A wafer cassette is set down by hand on a platform and must find its place by the cross bar under it. Origin on the platform's face at the bar's middle; the bar lies along y; millimetres.
- Bar: groove 6.6 wide to SEMI E1; underside level with the face. The cassette must stand on its runners, never on the bar.
- Runners: inner faces 84 apart at the least.
- Platform: recess 12.2 x 55.2, 1.2 deep, corner radius 3.5, centred, long side along y; M2.5 threads at (8.5, ±17.8) and (-8.5, 0).
- A 9 mm button moves vertically at (0, 20.5). Its 10.6 collar rises against this part's underside at z -1.2.
- A fork passes overhead; stay below z 10.
- Cassette up to 2 kg; wiped with isopropanol.
- Quantity: 200 a year.

The bar's groove has to reach below the platform's face, or the bar might carry the cassette. I put its floor at z -0.2. A groove that deep would cut a part standing on the face in two, so I add a keel, 12 x 55 mm and 1.2 mm deep, that drops into the platform's recess. One millimetre of it remains under the groove and joins both halves.

Aluminium 6061, milled from above and turned over for the keel, gives the groove straight flanks.

Along the middle, two rails 3.5 mm high guide the bar. At each end a pair of horns rises to 6.5 mm, well under the fork. Their inner edges are bevelled by 2 mm, which opens the groove to 10.6 mm and catches a cassette set down slightly off. The ends lie on a 57 mm circle, inside the narrowest runners.

A 9.3 mm hole passes the button and is small enough to hold back its collar.

CAD program (CadQuery, mm):

```python
"""Locator. Two low rails, and at each end a pair of horns that lead the cassette's cross bar into the groove."""

import cadquery as cq

CLEAR = {2: 2.4, 2.5: 2.9, 3: 3.4, 4: 4.5, 5: 5.5}  # clearance holes
LOCATOR_D, BAR_GROOVE = 57, 6.6  # groove for the H-bar, SEMI E1
KEEL, KEEL_DEPTH, KEEL_R, BAR_RELIEF = (12, 55), 1.2, 3.5, 0.2  # the groove's floor lies under the platform's face, on a keel let into it
RAIL_L, RAIL_W, RAIL_H, RAIL_R = 44, 24, 3.5, 1.6
HORN_W, HORN_H, HORN_BEVEL = 26, 6.5, 2
LOCATOR_SCREWS = [(8.5, 17.8), (8.5, -17.8), (-8.5, 0)]
BUTTON_Y = 20.5
BUTTON_HOLE = 9.3

half = BAR_GROOVE / 2
flank = [(half, -BAR_RELIEF), (half, HORN_H - HORN_BEVEL), (half + HORN_BEVEL, HORN_H)]

above_rails = (
    cq.Workplane("XY", origin=(0, 0, RAIL_H))
    .rect(2 * HORN_W, RAIL_L)
    .extrude(HORN_H - RAIL_H)
)

beside_x = (RAIL_W / 2 + HORN_W) / 2
beside_rails = (
    cq.Workplane("XY")
    .pushPoints([(beside_x, 0), (-beside_x, 0)])
    .rect(HORN_W - RAIL_W / 2, RAIL_L)
    .extrude(RAIL_H)
    .edges("|Z")
    .fillet(RAIL_R)
)

keel = (
    cq.Workplane("XY", origin=(0, 0, -KEEL_DEPTH))
    .rect(*KEEL)
    .extrude(KEEL_DEPTH)
    .edges("|Z")
    .fillet(KEEL_R)
)

groove = (
    cq.Workplane("XZ")
    .polyline(flank + [(-x, z) for x, z in flank[::-1]])
    .close()
    .extrude(LOCATOR_D, both=True)
)

locator = (
    cq.Workplane("XY")
    .circle(LOCATOR_D / 2)
    .extrude(HORN_H)
    .faces(">Z")
    .edges()
    .chamfer(HORN_BEVEL)
    .intersect(cq.Workplane("XY").rect(HORN_W, 2 * LOCATOR_D).extrude(HORN_H))
    .cut(above_rails)
    .cut(beside_rails)
    .union(keel)
    .cut(groove)
)

top = cq.Workplane("XY", origin=(0, 0, HORN_H))
locator = locator.copyWorkplane(top).pushPoints([(0, BUTTON_Y)]).hole(BUTTON_HOLE)
locator = locator.copyWorkplane(top).pushPoints(LOCATOR_SCREWS).hole(CLEAR[2.5])

result = locator
```
